Inside each track wheel sit two 6000-2RS bearings, 10 x 26 x 8, on a 10 mm axle. Between their inner rings goes the part I want from you. It alone sets their distance: 8 mm from face to face.

The inner rings are about 15 mm across at their faces, and the rubber seals begin just outside that and mustn't be touched. Between the bearings the wheel's bore is 22 mm across. The wheel turns, while this part stands still with the axle. The end screw clamps the whole stack with up to 6 kN. During assembly the second bearing is pressed in before the axle is there, and the axle, with a 0.5 mm bevel on its end, must then find its way through blind. Some damp gets in. 160 a year.

The length does the work here, so both ends are faced on the lathe, 8 mm apart, in 303 stainless.

The sleeve is 14 mm outside and 10.2 inside, with 0.3 mm bevels at its ends. It therefore bears on the 15 mm inner rings only and stays off the seals. The inner rings have 0.3 mm bevels at their bores, so the end faces meet them only from 10.6 to 13.4 mm across. That is 53 mm², so 6 kN presses them with about 114 MPa, which this steel takes.

A plain sleeve would drop to the bottom of the 22 mm bore before the axle came, 4 mm off centre, and block it. So the middle has a collar 21.4 mm across and 3 wide. It lets the sleeve sink by only 0.3 mm, less than the bevel on the axle's end, and the axle lifts it into place. The collar lies 2.5 mm from each bearing and runs clear of the bore once the axle centres it.

The model, in CadQuery:

```python
"""Bearing spacer."""

import cadquery as cq

WHEEL_BEARING = (10, 26, 8)  # ISO 15: 6000
WHEEL_SEATS = (8, 24)
COLLAR_D, COLLAR_W = 21.4, 3  # keeps the spacer near the axis until the axle is in

SPACER_L = WHEEL_SEATS[1] - WHEEL_SEATS[0] - WHEEL_BEARING[2]
SPACER_D = 14

collar = (
    cq.Workplane("XY", origin=(0, 0, (SPACER_L - COLLAR_W) / 2))
    .circle(COLLAR_D / 2)
    .extrude(COLLAR_W)
)

result = (
    cq.Workplane("XY")
    .circle(SPACER_D / 2)
    .extrude(SPACER_L)
    .faces("<Z or >Z")
    .chamfer(0.3)
    .union(collar)
    .faces(">Z")
    .workplane(origin=(0, 0, SPACER_L))
    .hole(WHEEL_BEARING[0] + 0.2)
)
```
